- It joins an operator's control box to the top of its stand.
- Datum: the post's axis. The post is a 60 mm steel tube with 3 mm walls, welded to the plate's underside.
- Four 6.35 mm ribs brace the joint from below. They lie on the diagonals and reach 145 mm from the axis.
- The box stands on top. Its floor is 2.3 mm sheet, 470 by 340 mm, and is screwed down from inside.
- Cables come up through the post into the box, by a rubber grommet for a 40 mm hole.
- Load: a box of about 13 kg, and a hand leaning on its front edge with 200 N, 170 mm from the axis.
- The box must come off for repair.
- Yearly need: 60.

The ribs set the plate's size. They reach 145 mm along the diagonals, so I make it a 240 mm square with 20 mm corners, which measures 161 mm to each corner and leaves a ledge for the welds.

The box's screws then go between the ribs, 95 mm from the axis to the front, back and both sides. They are M5, threaded into the plate, so that the box comes off from inside, with no nut to hold underneath. At 6.35 mm the plate gives more than one diameter of thread.

A hand on the box's front edge presses 50 mm beyond the plate, which gives 200 × 0.05 = 10 N·m. Tipped about the plate's front edge, the rear screw alone, 215 mm away, would carry under 50 N.

The 40 mm hole in the middle takes the grommet and lies well inside the tube's 54 mm bore. S235 suits the welds to post and ribs. The plate is laser-cut, then drilled and tapped.

The part in CadQuery (millimetres):

```python
"""Console plate."""

import math
import cadquery as cq

T6 = 6.35


def polar(radius, angle):
    return (radius * math.cos(math.radians(angle)), radius * math.sin(math.radians(angle)))


def ring(diameter, count, start=45):
    return [polar(diameter / 2, start + 360 * k / count) for k in range(count)]


STAND_WAY = 40
STAND_PLATE, STAND_SCREWS = 240, ring(190, 4, 0)

plate = (
    cq.Workplane("XY")
    .box(STAND_PLATE, STAND_PLATE, T6, centered=(True, True, False))
    .edges("|Z")
    .fillet(20)
)
plate = plate.cut(cq.Workplane("XY").circle(STAND_WAY / 2).extrude(T6))
plate = plate.cut(cq.Workplane("XY").pushPoints(STAND_SCREWS).circle(5 / 2).extrude(T6))

result = plate
```
